A display glass in a car instrument cluster has to be held down without being cracked, and stray light round it has to be hidden.

Measure in mm from the dial's centre, x right and y up. The glass is 39x60, centred at (0,-16). It lies in a holder whose outside is 42.4x63.4 on the same centre, and both fronts are level. A flat plastic frame faces them at a distance of 1.0. The frame's opening is 36x47, centred at (0,-17.5). The driver sees 34x45 on that centre.

Behind the glass, a bright strip of the backlight lies between y=6 and 14 and must not show. Tolerances of glass, holder and frame can change the 1.0 gap by about 0.2 either way.

The piece is put on the glass before the frame arrives, and must not shift while the unit is turned over. Range -30 to 85 °C, dry. One in each of 300,000 clusters a year.

The gap varies by 0.2 mm either way, and glass dislikes hard points, so the piece is soft foam. It is 1.5 mm thick when free and is squeezed to 1.0 mm. At the widest gap, 1.2 mm, it still presses with 0.3 mm of squeeze.

Black foam also stops the light. The outline matches the holder, 42.4 x 63.4 mm, so the gasket bridges the joint between glass and holder. Its opening matches the frame's, 36 x 47 mm, and stays 1 mm outside what the driver sees on every side. Because the opening sits low, the top band is 9.7 mm wide and covers the whole bright strip. The side bands are 3.2 mm wide.

A self-adhesive back holds it on the glass while the unit is turned. It is cut from sheet with a steel-rule die, hence the 1 mm corner radii, inside and out.

The model, in FreeCAD:

```python
"""Display gasket."""

import FreeCAD as App
import Part
from FreeCAD import Vector

RIB = 1.5
PLAY = 0.2
WINDOW_W, WINDOW_H, WINDOW_Y = 34, 45, -17.5
GLASS_W = 39
GLASS_H = 60
GLASS_Y = -16
GASKET_T = 1.5
HOLDER_W, HOLDER_H = GLASS_W + 2 * (PLAY + RIB), GLASS_H + 2 * (PLAY + RIB)


def rounded_plate(width, height, y):
    """Plate centred on (0, y), with its upright edges rounded."""
    plate = Part.makeBox(width, height, GASKET_T, Vector(-width / 2, y - height / 2, 0))
    upright = [
        e for e in plate.Edges
        if abs(e.Vertexes[0].Z - e.Vertexes[1].Z) > GASKET_T / 2
    ]
    return plate.makeFillet(1, upright)


# Self-adhesive foam, drawn free
window = rounded_plate(WINDOW_W + 2, WINDOW_H + 2, WINDOW_Y)
gasket = rounded_plate(HOLDER_W, HOLDER_H, GLASS_Y).cut(window)

result = gasket
Part.show(result)
```
